- Function: passes the thrust of a tapered bearing's outer ring to a circlip in an arm's elbow housing.
- Datum: the back face of the bearing's outer ring.
- The housing bore is 99.94 mm. The outer ring is 100 mm across with rounded outer corners, and its raceway is about 85 mm across at the back. The cage turns just inside that.
- The circlip is DIN 472, 100 × 3, and its inner edge lies at 92 mm. Its groove can be placed to suit.
- Thrust: up to about 30 kN, steady or slowly changing, in grease.
- Quantity: 400 a year.

A circlip pressed by a rounded bearing corner is loaded away from its groove and tends to dish. A ring with a square outer edge moves the load out to the groove's wall, and that is its whole purpose.

The outside is 99.7 mm, so it drops into the 99.94 mm bore by hand and still supports the clip almost to the groove. The 91 mm bore stays about 3 mm a side outside the raceway, which leaves the cage its room. The ring touches the bearing over about 980 mm², so 30 kN gives 31 MPa.

At 4 mm thick it is stiff enough to stay flat between the two faces. It is turned from C45 tube and parted off. Both faces are plain, so it can't be fitted the wrong way round.

CAD program (CadQuery, mm):

```python
"""Elbow backing ring."""

import cadquery as cq

ELBOW_BACKING = (91, 99.7, 4)

d = ELBOW_BACKING[1]
wall = (ELBOW_BACKING[1] - ELBOW_BACKING[0]) / 2
length = ELBOW_BACKING[2]

result = cq.Workplane("XY").circle(d / 2).circle(d / 2 - wall).extrude(length)
```
